- Closes the drain of a wash tub.
- Datum: the flat channel floor around the drain, z = 0, on the drain's axis.
- The drain's bore is 28.6 mm at the top. The floor round it is flat out to 41 mm in diameter.
- A plastic rod, 8 mm in diameter, carries the plug and lifts it by 13 mm. The rod ends at z = 1 and has a 9.4 mm head at z = 3 to 4. A 26 mm collar on it bears down at z = 9.
- A spring pushes the rod down with 14 N shut and 20 N open. Up to 465 mm of water stands above.
- Hot water, detergent, bleach, lint and grit.
- The plug must come off the rod by hand.
- 200,000 a year.

EPDM stands hot water, detergent and bleach, and no oil comes here. The plug is pressed in one piece.

Grit on the seat is the usual cause of a drip, so a thin lip seals and the thick body carries. The lip is 39 mm across and stands 0.4 mm below the body. It touches first and bends round small dirt, then the body lands just outside the bore and stops it from being crushed. Water helps: 465 mm of head on a 38 mm circle adds about 5 N to the spring's 14.

Below the seat a 27 mm nose dips 3 mm into the bore and centres the plug as it drops.

The rod's head snaps into a groove inside. The hole above it is 7.6 mm, a tight fit on the 8 mm rod, so the plug doesn't wobble. The fit needn't keep water out: the hole is blind, and the 4 mm of rubber under the rod's end closes the way to the drain. A 16 mm neck reaches up to the rod's collar and takes its push.

CAD program (build123d, mm):

```python
"""Valve plug. z = 0 is its seat. The lip bends by 0.4 before the body comes down; the rod's head snaps into the groove."""

from build123d import *

ROD_D = 8
PLUG_D = 39
PLUG_H = 9


def outline(corners, radius=0):
    """A closed outline through corners (u, v) or (u, v, radius)."""
    face = Face(Wire.make_polygon([c[:2] for c in corners]))
    face = face if face.normal_at().Z > 0 else Face(Wire.make_polygon([c[:2] for c in corners[::-1]]))
    for corner in corners:
        if r := corner[2] if len(corner) > 2 else radius:
            face = face.fillet_2d(r, [face.vertices().sort_by_distance(corner[:2])[0]])
    return face


r, neck = PLUG_D / 2, ROD_D / 2 - 0.2
with BuildPart() as plug:
    with BuildSketch(Plane.XZ):
        add(outline([(0, -3), (11, -3), (13.5, 0), (15.6, 0), (15.8, 1.6), (r - 0.6, -0.4), (r, 0.4), (16.2, 3.6), (8.5, 4.5), (8, PLUG_H),
                     (neck, PLUG_H), (neck, 4), (neck + 0.9, 4), (neck + 0.9, 3), (neck - 0.2, 1), (0, 1)]))
    revolve(axis=Axis.Z)

result = plug.part
```
